The robot's deck hatch is sealed by an O-ring, and we want something around it that keeps spray, salt and grit from getting that far. It doesn't have to hold pressure.

The lid measures 353 x 130 mm with 3 mm corner radii. It is screwed down hard on a raised metal land, 2 mm high, 345 x 122 mm and also with 3 mm corners, in the middle of a frame as large as the lid. This part fills the gap outside the land, and its outer edge shows. It must not stop the lid from reaching the land, and should stay on the frame when the lid is lifted. Sea water and sun. We need 30 a year.

The lid has to come down on metal, so the filler must give way easily. I use soft self-adhesive EPDM foam with closed cells, 3 mm thick, which the lid presses to the 2 mm height of the land. That is a third of its thickness: enough to close the gap, with little force on the lid. Open cells would still soak up salt water at that squeeze; EPDM stands both sea water and sun.

The ring is 353 x 130 mm outside and 345 x 122 mm inside, both with 3 mm corners. This makes a 4 mm strip that fits round the land and ends flush with the lid.

It is laser cut in one piece. A strip laid by hand would waste less sheet, but its butt joint would be the first place for grit to enter. For 30 a year, the laser also saves a cutting die.

The part in FreeCAD (millimetres):

```python
"""Hatch gasket."""

import FreeCAD as App
import Part
from FreeCAD import Vector

HATCH_L = 353
HATCH_W = 130
HATCH_CORNER = 3
LAND_INSET = 4
HATCH_GASKET_T = 3  # soft foam round the land keeps spray and grit from the O-ring; only its edge shows


def rounded_box(length, width, height, radius):
    box = Part.makeBox(length, width, height, Vector(-length / 2, -width / 2, 0))
    uprights = [e for e in box.Edges if abs(e.tangentAt(e.FirstParameter).z) > 0.9]
    return box.makeFillet(radius, uprights)


def hatch_land():
    return rounded_box(HATCH_L - 2 * LAND_INSET, HATCH_W - 2 * LAND_INSET, HATCH_GASKET_T, HATCH_CORNER)


gasket = rounded_box(HATCH_L, HATCH_W, HATCH_GASKET_T, HATCH_CORNER).cut(hatch_land())

result = gasket
Part.show(result)
```
